- Seals a flat three-core lead where it leaves a waterproof servo, and keeps a tug off the soldered joints.
- Datum: the lead's middle, in the wall's outer face; x into the case, z up.
- Lead: three cores of 1.4 mm at a pitch of 1.45 mm, side by side.
- Window in the plastic wall: 6.0 mm wide, from z = -1.45 to 1.45, wall 1.6 mm thick. It is open at the top until the metal case closes it, with a flat lip at z = 1.45 over the outer 0.4 mm and a recess up to z = 2.15 behind that.
- A silicone gasket, 0.5 mm wide, lies in this recess, in a groove from x = 0.4 to 1.1, and crosses the top of the window.
- A sealing tongue on the wall, from x = 1.1 to 1.6, rises to z = 2.15; the window interrupts it, and the gap must be filled.
- Circuit board: top face at z = -7.0 below the lead, end at x = 2.1, carried from below by ledges. Its end here has no screw and must not lift.
- Outdoor use with water, mud and bending of the lead.
- Quantity: 20,000 a year.

The part has to squeeze, seal and hold, so it is compression moulded in EPDM, with a side core for the lead's bore.

The neck is 6.3 x 3.2 mm, 0.15 mm a side larger than the window, so closing the case presses it tight all round. A ridge behind it rises to 2.15 mm and carries on the interrupted tongue.

The bore is 0.2 mm smaller than each core and is bonded to the lead. A pull then goes into a block behind the wall, 7.2 mm wide and 1.6 thick, which cannot pass the 6 mm window. Outside, a collar 7.2 x 3.8 mm covers the edge of the opening, and a nose 4.1 mm long eases the bend.

The block also runs down as a foot, narrowing to 5 mm. It ends 0.3 mm below the board's top face, so it is compressed in place and holds the board down without a fastener.

The part in CadQuery (millimetres):

```python
"""Grommet."""

import cadquery as cq

seam_low = 11.7
seam_gap = 0.05  # between the top of the plastic wall and the metal lip
edge_r = 0.4
sleeve_z = seam_low + seam_gap
sleeve_lip = 0.4
recess_h = 0.7
gland_w = 0.7  # the gasket's groove, between the metal lip and the wall's tongue
tongue_inset, tongue_h = sleeve_lip + gland_w, recess_h + seam_gap
tub_wall = 1.6
lead_z, wire_d, wire_pitch = 10.3, 1.4, 1.45
neck_w, neck_h, neck_squeeze, lead_grip = 6.0, 2 * (sleeve_z - lead_z), 0.15, 0.2
block_x, block_t, foot_w, foot_press = tub_wall + 0.1, 1.6, 5.0, 0.3  # the grommet's block takes a pull on the lead, and its foot holds the board down
collar_w, collar_h, collar_t = 7.2, 3.8, 1.0
nose_w, nose_h, nose_l = 6.2, 3.3, 4.1
deck_z = 24.5
motor_l = 21.0
pip_h = 0.2
board_t = 0.8
board_z = deck_z - motor_l - pip_h - board_t


def grommet_skin():
    """Its origin lies on the lead's middle, in the outer face of the wall."""
    collar = (
        cq.Workplane("YZ", origin=(-collar_t, 0, 0))
        .rect(collar_w, collar_h)
        .extrude(collar_t - 0.05)
        .edges("|X")
        .fillet(edge_r)
    )
    nose = (
        cq.Workplane("ZY", origin=(-collar_t, 0, 0))
        .placeSketch(cq.Sketch().rect(nose_h, nose_w).vertices().fillet(edge_r + 0.2))
        .extrude(nose_l, taper=2)
        .faces("<X")
        .edges()
        .fillet(0.2)
    )
    # neck, a ridge that carries on the tongue behind the gasket, and the block with its foot
    top, foot = seam_low + tongue_h - lead_z, board_z + board_t - foot_press - lead_z
    neck = (
        cq.Workplane("YZ", origin=(-0.05, 0, 0))
        .rect(neck_w + 2 * neck_squeeze, neck_h + 2 * neck_squeeze)
        .extrude(block_x + 0.05)
    )
    ridge = (
        cq.Workplane("YZ", origin=(tongue_inset, 0, 0))
        .center(0, top / 2)
        .rect(neck_w + 2 * neck_squeeze, top)
        .extrude(block_x - tongue_inset)
    )
    half = ((collar_w / 2, top), (collar_w / 2, -neck_h), (foot_w / 2, foot))
    block = (
        cq.Workplane("YZ", origin=(block_x, 0, 0))
        .polyline([*half[::-1], *[(-y, z) for y, z in half]])
        .close()
        .extrude(block_t)
        .edges("|X")
        .fillet(edge_r)
    )
    return collar.union(nose).union(neck).union(ridge).union(block)


def lead_section():
    """The grommet's bore, which squeezes the flat lead and is bonded to it."""
    return (
        cq.Sketch()
        .rarray(wire_pitch, 1, 3, 1)
        .circle((wire_d - lead_grip) / 2)
        .reset()
        .rect(2 * wire_pitch, 0.5 * wire_d)
        .clean()
    )


bore = cq.Workplane("YZ").placeSketch(lead_section()).extrude(2 * nose_l, both=True)
result = grommet_skin().cut(bore)
```
